An acrylic camera dome has to be joined to the bow end of a watertight tube that works under 30 bar of seawater. All depths are from the tube's end face. The tube is 110 mm outside, with a 103 mm bore for 11 mm and a sealing bore of 101 mm from 14 to 31 mm deep; four M3 screws enter radially at 6 mm, at 45 degrees to the upright. The dome has an 80 mm bore, 9.5 mm deep before its hemisphere starts, and a 97 mm foot 5 mm thick. A ring holds the foot down with six M3 screws on a 51.75 mm radius. The electronics tray reaches into the joint, up to 8 mm inside the tube's end: it is 70 mm wide and lies 4 to 6 mm below the axis. The tube is earthed at its stern end and its sealing bore is bare metal; the joint has no earth wire, so it must take its earth from that bore. It is opened for service. Fifty are made a year.

The tray sets the opening. Its lower corners lie √(35² + 6²) = 35.5 mm from the axis, so the bore is 72 mm and clears them by 0.5 mm. A 2 mm chamfer at the inner end helps the flange over the tray.

Toward the tube, a 30 mm spigot carries two O-rings of 2.5 mm cord and a spring ring for the earth. Toward the dome, a short spigot of 79.7 mm holds one O-ring of 2 mm cord inside the dome's bore. Under that groove 2.5 mm of metal remains, and 30 bar loads it with 3 × 38.5 / 2.5 = 46 MPa. That suits 6061-T6, turned and hard anodised except in the spring ring's groove.

The sea pushes the dome on its flat seat with about 15 kN, or 6 MPa on the acrylic, so the six screws only keep it in place. Their blind holes end 1.7 mm short of the flange's back. The two prying notches there are 2 mm deep, so they are set at 30 degrees, between the screws.

The model, in build123d:

```python
"""Front flange. Closes the bow end; the dome's rim seals on its short outer spigot."""

from functools import cache
from build123d import *

PITCH = {2: 0.4, 2.5: 0.45, 3: 0.5, 4: 0.7, 5: 0.8, 6: 1.0, 10: 1.5}  # ISO metric coarse
MAIN_D = 110
TUBE_WALL = 5
CAP_T = 10
SPIGOT = 30
CAP_PLAY = 0.12
SEAT_R = MAIN_D / 2 - TUBE_WALL + 0.5
MOUTH_R = SEAT_R + 1  # the rings pass the screw holes with 0.5 to spare
CAP_LAND, CAP_SCREW_Z, CAP_SCREW_ANGLES, CAP_THREAD = 11, 6, (45, 135, 225, 315), 7.5
SEAL_GROOVE = (2, 3.4)
SEAL_Z = (16.2, 21.4)
BOND_GROOVE = (1.7, 2.5)
BOND_Z = 26.2
PRY_NOTCH, PRY_DEPTH, PRY_ANGLE = (18, 12), 2, 30  # two in each flange, for a screwdriver
FLANGE_BORE = 72
DOME_R = 40
DOME_RIM = 9.5
DOME_SCREW_R = 51.75
DOME_SCREWS, DOME_THREAD = 6, 7.5
BELOW = (Align.CENTER, Align.CENTER, Align.MAX)


@cache
def tapped(d, depth):
    """What a blind tapped hole takes away below z = 0: the thread, and the tap drill's run-on."""
    with BuildPart() as hole:
        Cylinder(d / 2, depth, align=BELOW)
        Cylinder((d - PITCH[d]) / 2, depth + 1.6 * PITCH[d], align=BELOW)
    return hole.part


def turned(*profile):
    """Revolves a half section of (radius, z) points about z, in the part that is being built."""
    with BuildSketch(Plane.XZ, mode=Mode.PRIVATE) as section:
        Polygon(*profile, align=None)
    revolve(section.sketch, Axis.Z)


def radial(r, z, degrees):
    """A place on a cylinder about z, whose own z points outward."""
    return Rot(Z=degrees) * Pos(r, 0, z) * Rot(Y=90)


def spigot():
    """The outside of a cap from its inner end to the flange's face: lead-in, the bonding spring's groove, two seal grooves, the screws' land."""
    seal, land, r = SEAT_R - CAP_PLAY / 2, MOUTH_R - 0.05, MAIN_D / 2
    grooves = [p for z, (depth, width) in ((BOND_Z, BOND_GROOVE), *((z, SEAL_GROOVE) for z in reversed(SEAL_Z)))
               for p in ((seal, -z - width / 2), (SEAT_R - depth, -z - width / 2), (SEAT_R - depth, -z + width / 2), (seal, -z + width / 2))]
    return [(seal - 0.6, -SPIGOT), (seal, -SPIGOT + 1.5), *grooves, (seal, -CAP_LAND - 0.5), (land, 1.5 - CAP_LAND), (land, 0), (r, 0), (r, CAP_T - 1), (r - 1, CAP_T)]


def pry_notches():
    with BuildSketch(mode=Mode.PRIVATE) as plan:
        with PolarLocations(MOUTH_R + 0.1 + PRY_NOTCH[1] / 2, 2, PRY_ANGLE):
            SlotOverall(*PRY_NOTCH, rotation=90)
    return plan.sketch


LAND_HOLES = [radial(MOUTH_R, -CAP_SCREW_Z, a) for a in CAP_SCREW_ANGLES]
DOME_SEAL_Z = CAP_T + 4.2

seal, floor, top, half, notches = DOME_R - 0.15, DOME_R - 1.5, CAP_T + DOME_RIM - 1, 1.35, pry_notches()
with BuildPart() as flange:
    turned(*spigot(), (seal, CAP_T), (seal, DOME_SEAL_Z - half), (floor, DOME_SEAL_Z - half), (floor, DOME_SEAL_Z + half), (seal, DOME_SEAL_Z + half), (seal, top - 1), (seal - 0.4, top),
           (FLANGE_BORE / 2, top), (FLANGE_BORE / 2, 2 - SPIGOT), (FLANGE_BORE / 2 + 2, -SPIGOT))
    extrude(notches, PRY_DEPTH, mode=Mode.SUBTRACT)
    with Locations(LAND_HOLES):
        add(tapped(3, CAP_THREAD), mode=Mode.SUBTRACT)
    with Locations((0, 0, CAP_T)):
        with PolarLocations(DOME_SCREW_R, DOME_SCREWS):
            add(tapped(3, DOME_THREAD), mode=Mode.SUBTRACT)

result = flange.part
```
